The stem joins a watch's crown to the works inside: turned, it winds; pulled out 0.9 mm, it sets the hands. Distances are in mm from the movement's centre, with the crown pushed in.

- Beds: 1.00 across from 8.15 (closed end) to 10.7; 1.50 across from 15.9 to 18.3.
- Sliding pinion: must turn with the stem yet slide on it. Its hole is 1.07 across flats with corners on a 1.45 round. It lies from 12.1 to 14.9, and moves 0.86 inward when the stem is pulled.
- Winding pinion: bore 1.45, from 14.7 to 15.9, free on the stem.
- Setting lever: a 0.60 pin at 16.5 reaches to 0.47 from the axis, and shifts with the stem.
- Crown: tap 1.20 x 0.25, bottoming at 30.7. Assemblers cut the stem to length.
- Torque 10 N mm, pull 10 N. 100,000 a year.

Everything fits round one axis, stepping down inward so that the stem pushes in from outside. It is C45 steel. At this volume I have it turned from bar on a sliding-head lathe, which also mills the square and rolls the thread, and then it is hardened.

From the inside: a 0.95 pilot with a rounded tip, which stops 0.05 short of the bed's end; a square 0.97 across flats from 11.1 to 15.1; a 1.35 round for the winding pinion; a 1.45 hub in the outer bed. With the stem out the square starts at 12.0, and the sliding pinion still has some 2 mm of it.

The groove for the lever's pin is 0.7 wide and 0.8 across at its bottom, 0.07 clear of the pin's tip. It is the weakest section, as all the torque passes through: 16 x 10/(π x 0.8³) = 99 MPa, and 20 MPa from the pull. The thread runs from 18 to 30.7, so it can be cut anywhere.

The part in CadQuery (millimetres):

```python
"""Stem."""

import cadquery as cq

PLAY = 0.05
LOOSE = 0.1
STEM_THREAD = 1.2
HUB_D = 1.5
PILOT_D = 1
STEM_D = 1.45
SQUARE = 1.07
STEM_END, HUB_END, GROOVE, GROOVE_W, GROOVE_D, COLLAR, SQUARE_END, PILOT_END, STEM_TIP, TIP_R = 30.7, 18, 16.5, 0.7, 0.8, 15.9, 15.1, 11.1, 8.2, 0.45
STEM = [(STEM_THREAD, STEM_END), (HUB_D - PLAY, HUB_END), (GROOVE_D, GROOVE + GROOVE_W / 2), (HUB_D - PLAY, GROOVE - GROOVE_W / 2),
        (STEM_D - LOOSE, COLLAR), (PILOT_D - PLAY, PILOT_END), (0, STEM_TIP)]


def turned(steps):
    """Revolves steps about the z axis."""
    points = [(d / 2, z) for (d, top), (_, end) in zip(steps, steps[1:]) for z in (top, end)]
    profile = [(0, steps[0][1]), *points, (0, steps[-1][1])]
    return cq.Workplane("XZ").polyline(profile).close().revolve(360, (0, 0), (0, 1))


around_square = (
    cq.Workplane("XY", origin=(0, 0, PILOT_END))
    .circle(HUB_D / 2)
    .rect(SQUARE - LOOSE, SQUARE - LOOSE)
    .extrude(SQUARE_END - PILOT_END)
)

result = turned(STEM).faces("<Z").edges().fillet(TIP_R).cut(around_square)
```
